- The pin that a latch grips to keep a delivery robot's compartment door shut.
- Datum: the face of the door's rib that looks toward the latch; sizes in mm.
- Rib: aluminium, 6 thick, with a 6.6 hole. The cargo tray begins 2 behind its back, with its rim 26 below the pin's axis, and a parcel may bulge over it.
- Latch: its body begins 6 from the datum. Its claw is 4 thick, centred 18 from the datum, and closes round a pin of 8. Its mouth is 10.6 wide.
- A fixed bulkhead stands 30 from the datum.
- Someone pulling hard at a corner of the shut door puts 400 N on the pin, at the claw.
- The door is slammed by hand, many times a day, in damp air.
- Eight per robot: 240 a year.

The claw wants a smooth, hard-wearing round pin in damp air, so I turn it from 303 stainless, which needs no coating.

The pin is 8 mm thick and ends 22.5 mm from the rib, 2.5 past the claw and 7.5 short of the bulkhead. Its base is 14 mm across and 3 thick, which leaves 3 mm to the latch. At the base the pull bends the pin by 400 × 15 = 6 N m, or 120 MPa.

An M6 thread, 16 mm long with its relief, passes through the rib and takes a locknut. It ends 10 mm behind the rib, 3 past the nut, where a bulging parcel can rub on it; a push-on plastic cap, at least 10 mm deep inside, must be added over nut and thread. The base bears on the rib, so the thread only holds it down: 7.2 N m over 6 mm is 1,200 N, or 72 MPa in the 4.6 mm relief. Two flats, 12 mm apart, let a spanner hold the base while the nut is tightened.

CAD program (CadQuery, mm):

```python
"""Striker."""

import cadquery as cq

STRIKER_D, STRIKER_L, STRIKER_BASE, STRIKER_FLATS, STRIKER_THREAD, STRIKER_RELIEF = 8, 22.5, (14, 3), 12, 16, (4.6, 2)
THREAD_D = 6
EDGE = 0.4


def make_striker():
    # Stands on a door's rib, held by a locknut; a latch's claw falls over it
    base_d, base_t = STRIKER_BASE
    relief_d, relief_l = STRIKER_RELIEF

    thread = (
        cq.Workplane("XY", origin=(0, 0, -STRIKER_THREAD))
        .circle(THREAD_D / 2)
        .extrude(STRIKER_THREAD - relief_l)
        .faces("<Z or >Z")
        .edges()
        .chamfer(EDGE)
    )
    relief = cq.Workplane("XY", origin=(0, 0, -relief_l)).circle(relief_d / 2).extrude(relief_l)
    flats = cq.Workplane("XY").box(STRIKER_FLATS, 2 * base_d, base_t, centered=(True, True, False))
    base = (
        cq.Workplane("XY")
        .circle(base_d / 2)
        .extrude(base_t)
        .faces("<Z or >Z")
        .edges()
        .chamfer(EDGE)
        .intersect(flats)
    )
    pin = (
        cq.Workplane("XY", origin=(0, 0, base_t))
        .circle(STRIKER_D / 2)
        .extrude(STRIKER_L - base_t)
        .faces(">Z")
        .edges()
        .chamfer(EDGE)
    )
    return base.union(pin).union(relief).union(thread)


result = make_striker()
```
